Each jaw of a bag gripper hangs from a 25 mm shaft on two arms, and this is one of them. Measured from the shaft's axis with the jaw shut, it holds two horizontal rails, 25 mm high, whose outer faces stand 50 mm outward. Their M8 threads lie 105.5 and 207.5 mm below the axis. The tines under the bag are 283 mm below it. The underside of the gripper's plate runs over the arms, 36.5 mm above it. An arm may have to pass 110 N m between shaft and rails, in either direction. All arms must be set to the same angle at assembly, and the jaw swings 39° for every bag. Four go into each gripper, 800 a year.

With 800 a year and a flat shape, laser cutting from 20 mm 6061-T6 plate is quick, and only the bore and two cross holes need a machine.

A keyway would fix the angle for good, so I bore the hub to 42 mm for a keyless clamp, 25 x 42. It holds 320 N m against 110 and lets the arm be turned into line before it is tightened. At least 13 mm of metal surrounds it, and the hub's top, 35 mm above the axis, turns under the plate with 1.5 mm to spare. The wall round the bore is the most heavily stressed part of the arm. To hold 320 N m at a friction of 0.12 over 20 mm, the clamp presses on the shaft with 136 MPa and on the bore with 81. In a ring of 42 x 68 mm that makes 180 MPa round the bore, or 232 with the pressure itself counted in (von Mises), against a yield of about 270. It holds, but with little to spare, so the clamp's screws get its maker's torque and no more.

From the hub the arm sweeps outward into a straight leg, 24 mm wide, that lies against the outside of both rails. The screws pass through the leg from outside. The leg's weakest place is the upper screw hole: 110 N m at tine level is 389 N, which makes 69 N m there. On the 11 mm of thickness left beside the hole that gives 65 MPa, well under the alloy's yield of about 270.

The model, in CadQuery:

```python
"""Swing arm, lying flat: Z is the shaft's axis, x points outward and y up. RAIL_Z and SHAFT_Z are heights from the robot's flange, above the gripper."""

import cadquery as cq

LEAD_IN = 0.8
M8_CLEAR = 9
SEAT, SEAT_BLOCK = (256, 240, 15), 40
BEAM = (30, 60)
CROSS_THICK = 15
BLOCK_HIGH = 36.5
SWING_THICK = 20
SWING_FACE = 74
SWING_BORE = 42
SWING_OUTLINE = ((-36, 35, 34), (18, 35, 34), (SWING_FACE, -52, 40), (SWING_FACE, -223, 4), (50, -223, 2), (50, -74, 50), (12, -35, 20), (-36, -35, 34))
RAIL_Z = (-272, -374)

BEAM_TOP = -SEAT[2] - SEAT_BLOCK
CROSS_TOP = BEAM_TOP - BEAM[1]
SHAFT_Z = CROSS_TOP - CROSS_THICK - BLOCK_HIGH

SWING_BOLTS = [(z - SHAFT_Z, 0) for z in RAIL_Z]

arm = cq.Workplane("XY").polyline([(x, y) for x, y, _ in SWING_OUTLINE]).close().extrude(SWING_THICK)
for x, y, radius in SWING_OUTLINE:
    arm = arm.edges(cq.selectors.NearestToPointSelector((x, y, SWING_THICK / 2))).fillet(radius)

# shaft bore with its lead-in
arm = (
    arm.faces(">Z")
    .workplane(origin=(0, 0, 0))
    .cskHole(SWING_BORE, SWING_BORE + 2 * LEAD_IN, 90)
)

# rail bolts, through the outer face
arm = (
    arm.copyWorkplane(cq.Workplane("YZ", origin=(SWING_FACE, 0, SWING_THICK / 2)))
    .pushPoints(SWING_BOLTS)
    .hole(M8_CLEAR, 25)
)

result = arm
```
